Each shoulder reducer of a robot arm needs a piece that carries its servo motor and closes its grease space. Distances run along the shaft from the reducer's outer flange face. That flange is 330 mm across, with a 280 mm centring rim 5 mm high and twelve M12 screws on a 306 mm circle, which clamp this part as well. Inside the rim a 236 mm carrier turns, 3 mm proud of the face. The motor's face lies at 41 mm. It has a 114.3 mm pilot, four M12 screws on a 200 mm circle and a body 180 mm square, 228 mm over its rounded corners. The heavier motor weighs 43 kg, is 380 mm long and gives 105 Nm at peak. Grease must stay in, and a fitter must be able to fill and drain it with the motor on. With two per robot, that is 300 a year.

The load is small: 43 × 9.81 × 0.19 = 80 Nm from the overhanging motor. Alignment and sealing decide the shape. A ductile-iron casting gives the stepped disc and its hollow underside close to size, and turning then cuts both pilots.

The bolt ring is 18 mm thick. A tapered hub, 240 mm across at the top, rises to the motor's face and covers the motor's corners. The underside starts 6 mm above the joint, 3 mm clear of the turning carrier, and slopes up to 14 mm at the bore.

The motor's threads are blind, with 4 mm of iron under the drill's point, so no grease escapes along them. One O-ring sits in the chamfer at the 280 mm rim and another in a 1.5 mm step round the motor's pilot. Two M10 ports on a 210 mm circle come out beside the motor's flat sides, so the grease can be changed with the motor in place.

The part in FreeCAD (millimetres):

```python
"""Motor flange. z runs outward from the robot's middle plane: the reducer's flange face lies at z = 227, the motor's face at z = 268."""

import math
import FreeCAD as App
import Part
from FreeCAD import Vector

PITCH = {3: 0.5, 4: 0.7, 5: 0.8, 6: 1, 8: 1.25, 10: 1.5, 12: 1.75, 16: 2, 18: 1.5, 20: 2.5, 24: 3, 30: 2, 32: 1.5, 36: 2}
CLEAR = {3: 3.4, 4: 4.5, 5: 5.5, 6: 6.6, 8: 9, 10: 11, 12: 13.5, 16: 17.5, 20: 22, 30: 33}
O_RING_CORD, O_RING_ROOM = 2, (2.7, 1.5)  # its step is so wide and so deep
PZ, NZ = Vector(0, 0, 1), Vector(0, 0, -1)


def for_pilot(d):
    """The bore into which a bought unit's pilot slides."""
    return d + (0.05 if d < 100 else 0.1 if d < 300 else 0.15)


def polar(r, angle):
    return r * math.cos(math.radians(angle)), r * math.sin(math.radians(angle))


def circle_of(z, d, count, start=0.0):
    """Points on a bolt circle."""
    return [Vector(*polar(d / 2, start + 360 * k / count), z) for k in range(count)]


def half_section(corners):
    """Points of a turned outline in the XZ plane from its corners (d, z) or (d, z, chamfer)."""
    flat, points = [Vector(c[0] / 2, 0, c[1]) for c in corners], []
    for k, corner in enumerate(corners):
        near = (flat[k - 1], flat[(k + 1) % len(flat)])
        points += [flat[k] + (n - flat[k]).normalize() * corner[2] for n in near] if len(corner) > 2 else [flat[k]]
    return points


def holes(spots, d, depth, kind="plain", through=False):
    """Tools for like holes, down from their spots. kind: "plain" or "tapped"."""
    tools = []
    for p in spots:
        hole = Part.makeCylinder(d / 2, depth, p, NZ)
        if kind == "tapped" and not through:
            drill = round(d - PITCH[d] + 0.01, 1)
            hole = hole.fuse(Part.makeCylinder(drill / 2, 3 * PITCH[d], p + NZ * depth, NZ))
        tools.append(hole)
    return tools


def revolved(corners, *features):
    """A turned piece with its further features."""
    points = half_section(corners)
    outline = Part.makePolygon(points + [points[0]])
    piece = Part.Face(outline).revolve(Vector(0, 0, 0), PZ, 360)
    for tools in features:
        piece = piece.cut(tools)
    return piece


UPRIGHT_PAD = 205
RV_BODY = 280
RV_FLANGE = 330
RV_CIRCLE = 306
RV_FLANGE_T = 22
MOTOR_Y = 268
RV_FACE = UPRIGHT_PAD + RV_FLANGE_T
MAIN_PILOT, MAIN_CIRCLE = 114.3, 200  # the flange of 180 frame servo motors
MOTOR_FLANGE_T = 18  # one O-ring lies in the chamfer on the reducer's pilot, and one in the step round the motor's
MOTOR_FLANGE = [(for_pilot(RV_BODY), RV_FACE, 1.4 * O_RING_CORD), (RV_FLANGE, RV_FACE, 1), (RV_FLANGE, RV_FACE + MOTOR_FLANGE_T, 3), (262, RV_FACE + MOTOR_FLANGE_T), (240, MOTOR_Y, 2),
                (MAIN_PILOT + 2 * O_RING_ROOM[0], MOTOR_Y), (MAIN_PILOT + 2 * O_RING_ROOM[0], MOTOR_Y - O_RING_ROOM[1]), (for_pilot(MAIN_PILOT), MOTOR_Y - O_RING_ROOM[1], 0.3),
                (for_pilot(MAIN_PILOT), RV_FACE + 14), (240, RV_FACE + 6), (for_pilot(RV_BODY), RV_FACE + 6)]
MOTOR_FLANGE_HOLES = holes(circle_of(RV_FACE + MOTOR_FLANGE_T, RV_CIRCLE, 12, 15), CLEAR[12], MOTOR_FLANGE_T, through=True)
MOTOR_FLANGE_THREADS = holes(circle_of(MOTOR_Y, MAIN_CIRCLE, 4, 45), 12, 20, "tapped")
GREASE_PORTS = holes(circle_of(MOTOR_Y, 210, 2, 90), 10, MOTOR_Y - RV_FACE - 6, "tapped", True)  # to fill and to drain the reducer

result = revolved(MOTOR_FLANGE, MOTOR_FLANGE_HOLES, MOTOR_FLANGE_THREADS, GREASE_PORTS)
Part.show(result)
```
